Pressing a 7.2 mm glue stick down into a printer's heater is this part's job, with 30 N in use and 63 N if the glue jams. It travels 105 mm in an upright shaft 16.2 mm wide and 8.2 mm deep; from the shaft's left face the stick's centre is 10.1 mm away, and two 8-tooth module 1 pinions have their axes at 16.1 mm, 114.6 and 133.8 mm above the lower stop. Up to 69.8 mm above the stop, the shaft is filled but for a chute 7.8 mm wide round the stick and a slot 3.0 mm wide from there to the left face, whose floor is the stop. The part must stay upright, keep both pinions engaged to the bottom, and lift out at the top by hand; standard brick plates, 3.2 mm thick, are at hand. Yearly need: one.

Two pinions on one side can keep a bar upright only if its back is supported. The pitch line is 5.6 mm over the bar's back, so 16.1 - 4 - 5.6 leaves 6.5 mm to the shaft's left face. Two standard plates fill 6.4 mm of that and slide with 0.1 mm of play.

Plates can't enter the chute. The lower 71.5 mm therefore has a fin instead, just as deep but 2.4 mm thick, with 0.3 mm on each side in the slot. The plates begin 72 mm up and stay 2.2 mm above the chute at the lowest point. The fin's foot meets the slot's floor and stops the ram.

The length of 135.8 mm takes the bar 2 mm past the upper pinion's axis at the bottom, where the last tooth is about level with that axis.

It is a single piece with fine teeth, so I print it in resin, lying on its side. Sockets along the upper half take the first plate, which is glued; the second is pressed on it. The first socket is round; the others are slots that absorb the print's error in length.

The part in CadQuery (millimetres):

```python
"""Ram. A long rack whose -x end lies on the glue stick. Two layers of plates back its upper part, and a fin as deep its lower part.

Here it lies along x, with the origin at the middle of the bar's back; its foot, which meets the lower stop, is at x = -67.9.
"""

import math
import cadquery as cq

PITCH = 8.0  # stud to stud
PLATE = 3.2  # one level; a brick is three
PLAY = 0.1  # on each side of an element
STUD_D = 4.8
SOCKET_H = 1.9
PRINT_PLAY = 0.3  # across a printed socket, stud or bore: more than the print strays, and filled by glue
SOCKET_SLOT = 0.8  # by which all sockets of a row but the first are longer than wide
UNIT = PITCH - 2 * PLAY  # width of the toothed bar
PRESSURE = 20
DEDENDUM = 1.15
RACK_PITCH = 3.2
RACK_ADDENDUM = 0.53
RACK_TOOTH = 1.62
RACK_FLANK = math.degrees(math.acos(math.pi * math.cos(math.radians(PRESSURE)) / RACK_PITCH))
RAM_LINE = 5.6
RAM_STUDS = 17
RAM_BACKED = 8
FIN_T = 2.4


def socket_row(first, *others):
    """Sockets along x. The first is round and sets the piece; the others are slots, which take up the print's error in length."""
    width = STUD_D + PRINT_PLAY
    return (
        cq.Workplane("XY")
        .pushPoints([(first, 0)])
        .circle(width / 2)
        .pushPoints([(x, 0) for x in others])
        .slot2D(SOCKET_SLOT + width, width)
        .extrude(SOCKET_H)
    )


def centred(count, step):
    return [(k + 0.5 - count / 2) * step for k in range(count)]


def rack_teeth(places, line):
    """Outline of teeth that point along +y, centred on the given x, with their pitch line at y = line."""
    slope = math.tan(math.radians(RACK_FLANK))
    root = RACK_TOOTH + 2 * DEDENDUM * slope
    tip = RACK_TOOTH - 2 * RACK_ADDENDUM * slope
    low, high = line - DEDENDUM, line + RACK_ADDENDUM
    points = []
    for x in places:
        points += [(x - root / 2, low), (x - tip / 2, high), (x + tip / 2, high), (x + root / 2, low)]
    return points


def toothed_bar(long, line):
    """Along x on z = 0, teeth up."""
    end = long * PITCH / 2 - PLAY
    teeth = rack_teeth(centred(int(long * PITCH / RACK_PITCH), RACK_PITCH), line)
    return (
        cq.Workplane("XZ")
        .polyline([(-end, 0), (-end, line - DEDENDUM), *teeth, (end, line - DEDENDUM), (end, 0)])
        .close()
        .extrude(UNIT / 2, both=True)
    )


half, bare = RAM_STUDS * PITCH / 2 - PLAY, RAM_STUDS - RAM_BACKED
fin = cq.Workplane("XY", origin=(-half, 0, -2 * PLATE)).box(
    bare * PITCH - 2 * PLAY - PRINT_PLAY, FIN_T, 2 * PLATE, centered=(False, True, False)
)
ram = (
    toothed_bar(RAM_STUDS, RAM_LINE)
    .union(fin)
    .cut(socket_row(*centred(RAM_STUDS, PITCH)[bare:]))
)

result = ram
```
